Please design the upright between the waist and the roof of a small open-frame car. There is one on each side, 20 a year, and the same piece should fit both.

Datum: the flat top of the waist rail, at the pillar's centreline. The roof rail's underside is 85.3 mm above it and falls toward the front at 1.5 degrees. Both rails are 20 mm wide with 6 mm T-slots, and the pillar's outer face must be flush with theirs.

A joining plate lies on that outer face and needs M5 screws on the centreline at 53.3 and 74.3 mm.

A bought corner connector holds the foot. One leg lies in the waist rail's top slot, the other reaches 20 mm up the pillar's front slot, and an M4 set screw locks each.

People lean on the roof with 100 N and push the car by it with 60 N fore and aft. Assume one pillar takes it all. Indoor use.

The push matters more than the lean. Taken at the head, 60 N x 85.3 mm is 5.1 N m. The 20 x 20 mm T-slot profile, with a section modulus of about 720 mm³, sees 7 MPa. The lean adds 100 / 177 = 0.6 MPa. The profile's strength is no issue, so it is chosen for its flush faces and its slots.

The weak spot is the foot's connector. Its zinc corner is about 5.8 x 4.3 mm, with a section modulus of 18 mm³, and the whole 5.1 N m would put 286 MPa on it, above zinc's yield of about 220 MPa. The joining plate has to help: screwed to both roof rail and pillar, it keeps the head from turning, and the foot then sees about half, 2.6 N m or 143 MPa. That puts under 200 N on each of the plate's two screws in the pillar, which an M5's grip holds. Nobody should lean on or push the roof before the plate is tight.

It is 6063-T6, sawn and anodised. The foot is square. The head is mitred 1.5 degrees, so the front edge is about 0.5 mm lower than the rear. A square head would touch at one edge only and let the roof rock there.

The outer slot takes nuts for the plate's two screws and the front slot takes the foot's connector, so the pillar needs no holes, and the nuts shift to suit the plate. The section is the same left and right, so one piece serves both sides.

CAD program (CadQuery, mm):

```python
"""Door pillar."""

import math
import cadquery as cq

BAR = 20
BAR_CORNER = 1.5
SLOT = 6
LIP = 1.6
CHAMBER = 11  # width under the lips
CHAMBER_WALL = 3.4  # depth at which the webs begin
SLOT_DEPTH = 6.1
CORE = 4.2
HALF = BAR / 2
SILL = 560
FRONT_POST = 73
REAR_POST = 86
DECK_POST = 90
BONNET_RAIL = 75
TAIL_RAIL = 45
WINDSCREEN_PILLAR = 110
REAR_PILLAR = 70
ROOF_RAIL = 245
BEARER = 113
WINDSCREEN_RAKE = 45
REACH = 15  # from a pivot's axis to the end of its bar
TYRE_R = 68
SILL_Z = TYRE_R
NOSE_RING_X = 300
RING_X = {1: NOSE_RING_X, -1: NOSE_RING_X - SILL - 2 * REACH}  # the sills' pivots: 1 at the nose, -1 at the tail
BONNET_Z = SILL_Z + BAR + FRONT_POST
TAIL_Z = SILL_Z + BAR + REAR_POST
DECK_Z = SILL_Z + DECK_POST
DECK_POST_X = 103
DECK_CROSS_X = [DECK_POST_X - k * (BEARER + BAR) for k in range(3)]
DOOR_X = DECK_CROSS_X[1]


def sin(degrees):
    return math.sin(math.radians(degrees))


def cos(degrees):
    return math.cos(math.radians(degrees))


COWL = cq.Vector(RING_X[1] - BONNET_RAIL - 2 * REACH, 0, BONNET_Z)
QUARTER = cq.Vector(RING_X[-1] + TAIL_RAIL + 2 * REACH, 0, TAIL_Z)
ROOF_FRONT = COWL + cq.Vector(-cos(WINDSCREEN_RAKE), 0, sin(WINDSCREEN_RAKE)) * (WINDSCREEN_PILLAR + 2 * REACH)


def roof_rear():
    """The pivot where the rear pillar and the roof rail meet."""
    span, pillar, roof = ROOF_FRONT - QUARTER, REAR_PILLAR + 2 * REACH, ROOF_RAIL + 2 * REACH
    rise = math.atan2(span.z, span.x) + math.acos((pillar**2 + span.Length**2 - roof**2) / (2 * pillar * span.Length))
    return QUARTER + cq.Vector(math.cos(rise), 0, math.sin(rise)) * pillar


ROOF_REAR = roof_rear()
ROOF_WAY = (ROOF_FRONT - ROOF_REAR).normalized()
ROOF_SLOPE = math.degrees(math.asin(-ROOF_WAY.z))
DOOR_HEAD = ROOF_REAR + ROOF_WAY * ((DOOR_X - ROOF_REAR.x) / ROOF_WAY.x)
DOOR_PILLAR = DOOR_HEAD.z - HALF / cos(ROOF_SLOPE) - DECK_Z - HALF


def slot_outline():
    """One T-slot, open toward +x."""
    floor = CHAMBER / 2 - (SLOT_DEPTH - CHAMBER_WALL)
    side = [(HALF, SLOT / 2), (HALF - LIP, SLOT / 2), (HALF - LIP, CHAMBER / 2), (HALF - CHAMBER_WALL, CHAMBER / 2), (HALF - SLOT_DEPTH, floor)]
    return [(x, -y) for x, y in side] + side[::-1]


length = DOOR_PILLAR
head = -ROOF_SLOPE

bar = (
    cq.Workplane("XY")
    .rect(BAR, BAR)
    .extrude(length + HALF)
    .edges("|Z")
    .fillet(BAR_CORNER)
    .faces(">Z")
    .workplane()
    .hole(CORE)
)

slot = cq.Workplane("XY").polyline(slot_outline()).close().extrude(length + HALF)
for k in range(4):
    bar = bar.cut(slot.rotate((0, 0, 0), (0, 0, 1), 90 * k))

head_plane = cq.Plane(origin=(0, 0, length), xDir=(0, 1, 0), normal=(-sin(head), 0, cos(head)))
bar = bar.cut(cq.Workplane(head_plane).rect(2 * BAR, 2 * BAR).extrude(BAR))

result = bar
```
